In each drive of a piezo stage, two ceramic stacks push two levers. The yoke holds the stacks and closes their preload. Datum: centre of the drive's outer face; x along it, y up, depth inward. Everything off-centre repeats after a half turn.
- Stack 5 x 5 x 36 mm, axis at y 4.4, depth 9.85; its 5.9 mm square seat starts at x -24.7, backed by an M4 screw.
- Lever heel, x 18.7 to 21.7, to depth 13.35; 8 mm springs to x 25.24.
- In front of the yoke, the levers' plates and the strut's carrier reach depth 6.6; beyond x 21.7 the plates reach only 5.6, and end at x 28.7.
- M6 x 0.75 spring screw, tip at x 27.24.
- Hinge strip rests at depth 4.1 beyond x 30.2; M2.5 at x 33.6, 2 mm dowel at (35, 4.4), M2 at (34.8, -4.4).
- Frame pocket 62.6 x 17.4 mm, 14.3 mm deep; ledges at depth 8.8, 77.3 mm long overall.
- A 3 mm strut passes through the centre.
- Not repeated: a stop pin's 4 mm head on the pocket's floor at (-5.2, 0), up to depth 13.5; two 0.6 mm wires that come in from below at x 3.2 and 5.55, about 13 mm deep.
- Springs 260 N, stack up to 625 N.
- Small heat growth, to suit ceramic; 100 a year.

The preload should close inside one piece, so that a drive can be set before it enters the frame. The yoke is a tray milled from 430 stainless. That steel grows about 10 µm/m per kelvin, against 23 for aluminium, so the stacks' zero drifts less.

Two troughs 6 mm wide lie side by side, pointing opposite ways. They guide the seats with 0.05 mm on each side, which stops the M4 screw from twisting a stack. The end walls are 3.8 mm thick, five pitches of the M6 x 0.75 thread.

The springs reach to depth 13.85 and the yoke's back is at 14.1. A floor there would be only 0.25 mm thick, so the spring bays are open right through. A central hatch passes the strut.

Ears 4.7 mm thick carry the hinge strip's ends and stand on the frame's ledges. The back stays 0.2 mm off the pocket's floor, so only the ears touch. Grooves in the ears let keys reach the screws.

The model, in FreeCAD:

```python
"""Yoke. Its ears carry the hinge strip's ends and stand on the frame; its end walls take the zero and preload screws.
z = 0 is the outer face of the drive, here called the insert; depth runs toward -z."""

import FreeCAD as App
import Part
from FreeCAD import Vector

M2 = (2, 0.4, 1.6, 2.4)
M2_5 = (2.5, 0.45, 2.05, 2.9)
M4 = (4, 0.7, 3.3, 4.5)
M6_FINE = (6, 0.75, 5.25, 6.6)
SINK_M2 = 4.5  # ISO 10642 head
MOUTH = 0.3  # lead-in at tapped and reamed holes
SIDE = 100
POCKET_R = 1.7
DOWEL_D = 2
INSERT_R = 2.7
PLATE_T = 3.8
END_SCREW = 33.6
STRIP_L = 77
STRIP_T = 0.3
STRIP_BACK = PLATE_T + STRIP_T
HINGE_DEPTH = PLATE_T + STRIP_T / 2
ANCHOR = 30.2
HEEL_ARM = 5.9
ANCHOR_SCREW = (34.8, -4.4)  # clamps the hinge strip's end to the yoke while the drive is out of the frame
ANCHOR_DOWEL = (35, 4.4)
SLIP_D = DOWEL_D + 0.02
HEEL_IN = 18.7
HEEL_L = 3
HEEL_OUT = HEEL_IN + HEEL_L
STACK_L = 36
FOOT_T = 0.6
TIP_T = 1
TIER = 4.4  # the stacks lie this far above and below mid-height
STACK_DEPTH = HINGE_DEPTH + HEEL_ARM
COLLAR_T = 0.8
CUP_DEPTH = 0.5
SEAT_W = 5.9
SEAT_L = 5.5
STACK_END = HEEL_IN - COLLAR_T - TIP_T
STACK_START = STACK_END - STACK_L - FOOT_T
SEAT_START = STACK_START + CUP_DEPTH - SEAT_L
YOKE_END = 31
YOKE_H = 17
YOKE_R = 1.5
YOKE_FRONT, YOKE_BACK, WALL_IN, WALL_FRONT, EAR_BACK = 6.9, 14.1, 27.2, 5.9, 8.8
TROUGH_W, TROUGH_FLOOR, SPRING_BAY, HATCH_L = 6, 13, 16.5, 15
LEDGE = STACK_DEPTH + SEAT_W / 2  # the seats' bases lie on it
KEY_WAYS = [(TIER, 6.2, 6.6), (-TIER, 5.2, 6.9)]  # through each ear to the preload and zero screws: y, width, floor
WIRE_NOTCH, WIRE_NOTCH_FLOOR = (2, 7), 12.2


def drill_shape(d, depth, start, direction, mouth=0):
    """The room that a drill leaves from start onward, with a 90 degree mouth of that diameter."""
    hole = Part.makeCylinder(d / 2, depth, start, direction)
    if mouth:
        hole = hole.fuse(Part.makeCone(mouth / 2, d / 2, (mouth - d) / 2, start, direction))
    return hole


def box(x0, x1, y0, y1, front, back, radius=0):
    """A box between two depths, its edges along z rounded."""
    solid = Part.makeBox(x1 - x0, y1 - y0, back - front, Vector(x0, y0, -back))
    if radius:
        solid = solid.makeFillet(radius, [e for e in solid.Edges if e.BoundBox.ZLength > 0.01])
    return solid


def paired(shape):
    """The shape, and its fellow in the other half of the insert."""
    return [shape, shape.rotated(Vector(0, 0, 0), Vector(0, 0, 1), 180)]


def troughs(start, floor):
    """For the stacks, from x = start to the springs' bay."""
    return paired(box(start, HEEL_OUT, TIER - TROUGH_W / 2, TIER + TROUGH_W / 2, 0, floor, POCKET_R))


def yoke_openings():
    """A hatch in the middle for strut, stop pin and wires, and a bay for each heel with its springs."""
    hatch_h = 2 * TIER + TROUGH_W
    hatch = box(-HATCH_L / 2, HATCH_L / 2, -hatch_h / 2, hatch_h / 2, 0, YOKE_BACK, POCKET_R)
    return [hatch] + paired(box(SPRING_BAY, WALL_IN, 0, YOKE_H, 0, YOKE_BACK, POCKET_R))


def key_ways(y, width, floor):
    return paired(box(YOKE_END, STRIP_L / 2 + 2 * POCKET_R, y - width / 2, y + width / 2, floor, EAR_BACK, POCKET_R))


LEDGE_END = SEAT_START + SEAT_L - POCKET_R
UP, DOWN = Vector(0, 0, 1), Vector(0, 0, -1)

ears = box(-STRIP_L / 2, STRIP_L / 2, -YOKE_H / 2, YOKE_H / 2, STRIP_BACK, EAR_BACK, INSERT_R)
body = box(-YOKE_END, YOKE_END, -YOKE_H / 2, YOKE_H / 2, STRIP_BACK, YOKE_BACK, YOKE_R)
yoke = ears.fuse(body).removeSplitter()

yoke = yoke.cut(box(-ANCHOR, ANCHOR, -SIDE / 2, SIDE / 2, 0, WALL_FRONT))
yoke = yoke.cut(box(-WALL_IN, WALL_IN, -SIDE / 2, SIDE / 2, 0, YOKE_FRONT))
yoke = yoke.cut(troughs(-WALL_IN, LEDGE))
yoke = yoke.cut(troughs(LEDGE_END, TROUGH_FLOOR))
yoke = yoke.cut(yoke_openings())
yoke = yoke.cut(box(*WIRE_NOTCH, -(YOKE_H + TROUGH_W) / 2, -(YOKE_H - TROUGH_W) / 2, WIRE_NOTCH_FLOOR, YOKE_BACK))
for y, width, floor in KEY_WAYS:
    yoke = yoke.cut(key_ways(y, width, floor))

yoke = yoke.cut(paired(drill_shape(M2_5[3], EAR_BACK, Vector(END_SCREW, 0, -STRIP_BACK), DOWN)))
yoke = yoke.cut(paired(drill_shape(SLIP_D, EAR_BACK, Vector(*ANCHOR_DOWEL, -STRIP_BACK), DOWN, DOWEL_D + MOUTH)))
yoke = yoke.cut(paired(drill_shape(M2[3], EAR_BACK, Vector(*ANCHOR_SCREW, -KEY_WAYS[1][2]), UP, SINK_M2)))
for thread, y in ((M6_FINE, TIER), (M4, -TIER)):
    start = Vector(YOKE_END + POCKET_R, y, -STACK_DEPTH)
    yoke = yoke.cut(paired(drill_shape(thread[0], YOKE_END - WALL_IN + 2 * POCKET_R, start, Vector(-1, 0, 0))))

result = yoke.removeSplitter()
Part.show(result)
```
